We need a cross member for the welded frame of a wheeled pod sheller. It joins the left and right sides, which are square members 38.1 mm wide whose inner faces stand 483.8 mm apart. The same part is used in five places, so 1,500 are needed a year.

The worst place carries the bearings of a shaker shaft near mid-span. Take a reversing force of 250 N, 759 times a minute, on a line 90 mm from the member's own axis, so that it twists as well as bends. Other pieces will be welded to any of its four sides, and want flat faces flush with the neighbours. The machine is hosed down daily and gets bean juice on it.

Bending and twisting together call for a closed section, and flush faces call for the neighbours' own size. I use 38.1 mm square tube with a 1.2 mm wall, in stainless 304 because of the juice and the hose.

The bending moment is at most 250 × 484 / 4 = 30,000 Nmm. On a section modulus of about 2,050 mm³ that is 15 MPa. The twist is 22.5 Nm, half to each end, which gives 11,250 / (2 × 36.9² × 1.2) = 3.4 MPa of shear. Both are low enough for a load that never stops reversing, and leave room for the weld toes.

The tube is sawn square to 483.8 mm and TIG-welded between the sides in a jig. It has no holes, so one part serves all five places.

The model, in CadQuery:

```python
"""Cross rail."""

import cadquery as cq

TUBE, TUBE_WALL, TUBE_R = 38.1, 1.2, 2.5
OUT_X = 280
IN_X = OUT_X - TUBE
length = 2 * IN_X
size = TUBE
bore_size = size - 2 * TUBE_WALL

bore = (
    cq.Workplane("XY")
    .rect(bore_size, bore_size)
    .extrude(length)
    .edges("|Z")
    .fillet(TUBE_R - TUBE_WALL)
)

tube = (
    cq.Workplane("XY")
    .rect(size, size)
    .extrude(length)
    .edges("|Z")
    .fillet(TUBE_R)
    .cut(bore)
)

result = tube
```
